At the head of each fixed mast rail a roller guides the moving mast. This part holds that roller. It has to go in last, from the open top, when the moving mast already stands in place, and it must come out again for service. The rail's outer side is free to reach.

Take the inner face of the rail's web as datum, and the rail's centreline.
- The rail is a channel, 96 mm wide inside, with a web 12 mm thick.
- The roller's axis is 31.5 mm forward of the centreline.
- The moving track's flanges begin 38 mm from the datum, and its floor is at 66 mm.
- The roller has a 30 mm bore and an inner ring 19 mm wide. Its rim is 24 mm wide, and a 2.5 mm support ring goes behind it.
- A plastic pad with a 20 mm stem, 10 long, sits in the axle's end and slides on the track's floor.

The roller pushes fore and aft with 6.5 kN. 400 a year.

The awkward point is the axle's place. In a block that fills the 96 mm channel, the 30 mm pin ends up 1 mm from the block's front edge. A pressed-in pin would have no wall there and a welded one no land. So block and pin are one piece, milled from S355 bar. The back, which lies on the rail's web, is milled first; the block then stands on it while the pin is cut, which keeps the pin square.

The block is 95 mm wide, so it slides down the channel with 0.5 mm each side, and 90 mm high. It is 35 mm thick and stays 3 mm clear of the moving flanges. Two M10 screws through the rail's web hold it, 56 mm apart, so it can be freed from outside and then lifted out over the rail's top. For that the moving mast must stand at least 100 mm up, and be held there, because its crown closes the track above the roller.

The pin is 25.5 mm long: support ring, bearing ring, a circlip groove and a short end. It stops 5.5 mm from the track's floor, which is the pad's room, and a 20 mm socket takes the pad's stem. At the pin's root 6.5 kN acts at 14.8 mm, which gives 36 MPa.

The model, in FreeCAD:

```python
"""Roller block. About the top roller's pin, which is one piece with it. It slides into the rail's head after the inner (moving) mast.
x runs forward from the pin's axis, 31.5 ahead of the rail's centreline, and y along the rail; z = 0 is the block's face at the pin's root, 35 from the rail's web, and z runs toward the moving mast."""

import FreeCAD as App
import Part
from FreeCAD import Vector

SIDES = (-1, 1)
LEG_Y = 250
LEG_W = 100
FOOT_T = 15
OUTER_X = 252
OUTER_DEEP = 120
OUTER_WIDE = 45
RAIL_WALL = 12
OUTER_Y = LEG_Y + LEG_W / 2 + FOOT_T
OUTER_MID, OUTER_BACK = OUTER_X + OUTER_DEEP / 2, OUTER_Y + OUTER_WIDE
BLOCK_W = 95
BLOCK_H = 90
BLOCK_SCREW = 28
INNER_X = 291
INNER_DEEP = 105
INNER_Y = 237
INNER_WIDE = 37
INNER_MID, INNER_BACK = INNER_X + INNER_DEEP / 2, INNER_Y + INNER_WIDE
TRACK_WALL = 8
ROLLER_RING = 19
ROLLER_BORE = 30
PIN_COLLAR = 2.5
ROLLER_GAP = 31
PAD_STEM = 20
PAD_L = 10
TOP_PIN_Y = INNER_BACK + TRACK_WALL + ROLLER_GAP
CLIPS = {20: (19, 1.2, 1.3, 4, 2.6, 3.6), 25: (23.9, 1.2, 1.3, 4.4, 3, 4.2), 30: (28.6, 1.5, 1.6, 5, 3.5, 4.2)}  # DIN 471: groove diameter, ring, groove width, lug, back, gap
PIN_SEAT = PIN_COLLAR + ROLLER_RING
PIN_END, PIN_FIT = PIN_SEAT + 4, ROLLER_BORE - 0.01


def turned(profile):
    """A solid turned about z from (radius, z) corners."""
    points = [Vector(r, 0, z) for r, z in profile]
    face = Part.Face(Part.makePolygon(points + points[:1]))
    return face.revolve(Vector(0, 0, 0), Vector(0, 0, 1), 360)


def groove(root, z, width, top=400):
    ring = Part.makeCylinder(top / 2, width, Vector(0, 0, z))
    return ring.cut(Part.makeCylinder(root / 2, width, Vector(0, 0, z)))


def lead_in(d, z):
    """A chamfer of 0.5 on the mouth of a bore that goes down from z."""
    return Part.makeCone(d / 2 - 0.5, d / 2 + 0.5, 1, Vector(0, 0, z - 1))


def pin_end():
    """The circlip's groove and the thrust pad's socket, on a roller's pin along z."""
    return [
        groove(CLIPS[30][0], PIN_SEAT, CLIPS[30][2]),
        Part.makeCylinder(PAD_STEM / 2, PAD_L, Vector(0, 0, PIN_END - PAD_L)),
        lead_in(PAD_STEM, PIN_END),
    ]


middle = OUTER_MID - INNER_MID
bottom = TOP_PIN_Y + RAIL_WALL - OUTER_BACK
head = Part.makeBox(BLOCK_W, BLOCK_H, -bottom, Vector(middle - BLOCK_W / 2, -BLOCK_H / 2, bottom))
pin = turned([(0, 0), (PIN_FIT / 2, 0), (PIN_FIT / 2, PIN_END - 0.8), (PIN_FIT / 2 - 0.8, PIN_END), (0, PIN_END)])
for tool in pin_end():
    pin = pin.cut(tool)
head = head.fuse(pin)
for s in SIDES:
    head = head.cut(Part.makeCylinder(5, 2 - bottom, Vector(middle, s * BLOCK_SCREW, bottom - 1)))

result = head.removeSplitter()
Part.show(result)
```
